Design the bearing housing on which a felling head's frame tilts through 92 degrees between the two legs of its hanger.

The legs' inner faces are 242 mm apart, and a 30 mm pin runs through both. Take y from the middle. The frame meets your part with two 8 mm cheeks, outer faces at y ±62, and two 10 mm lugs at y -62 to -72 and -99 to -109. We cut their holes to suit you.

The tilt cylinder loads the lugs with 26.4 kN at y -85.5, and the load and frame add about 4 kN in the middle. A hydraulic cylinder passes close by, so stay within 30 mm of the pin's axis. Our stock bushes are bronze, 30/34 x 40 mm. The joint gets wet and gritty, and must be greased from the rear. Quantity: 150 a year.

One continuous tube ties cheeks and lugs together and keeps both bearings in line. It is 241 mm long, so the legs guide it with 0.5 mm of play on each side.

A bush goes in at each end, as far apart as the hanger allows. The cylinder pushes near one end, so that bush takes most of the load: about 26.4 kN on 30 × 40 mm, or 22 MPa, which suits slow, greased bronze.

The tube is turned from S355, which welds well to the frame. Its outside diameter of 48 mm leaves a 7 mm wall round the 34 mm bush seat and stays inside the 30 mm radius. The seat runs the full length, so it can be line-bored in one pass after welding, when the distortion is over. The program shows it finished: turn it to 32 mm first, which leaves 1 mm a side to bore, and chamfer it last.

The space between the bushes holds grease. A hole for an M6 nipple enters it at mid-length. Both ends have 0.5 mm chamfers, to start the bushes.

The part in FreeCAD (millimetres):

```python
"""Tilt tube.

z runs along the pin, from the end at y 120.5 to the end at y -120.5; x points to the rear.
"""

import FreeCAD as App
import Part
from FreeCAD import Vector

BUSH_WALL = 2
SIDE_PLAY = 0.5
EDGE = 0.5
HANGER_HALF, SIDE_T = 131, 10
HANGER_INNER = HANGER_HALF - SIDE_T
BOSS_D = 48
JAW_PIN = 30
TILT_TUBE_L = 2 * (HANGER_INNER - SIDE_PLAY)

BUSH_SEAT = JAW_PIN + 2 * BUSH_WALL
length = TILT_TUBE_L
od = BOSS_D
seat = BUSH_SEAT

ring = Part.makeCylinder(od / 2, length).cut(Part.makeCylinder(seat / 2, length))
sleeve = ring.makeChamfer(EDGE, [e for e in ring.Edges if isinstance(e.Curve, Part.Circle)])
nipple = Part.makeCylinder(6 / 2, od, Vector(0, 0, length / 2), Vector(1, 0, 0))

result = sleeve.cut(nipple)
Part.show(result)
```
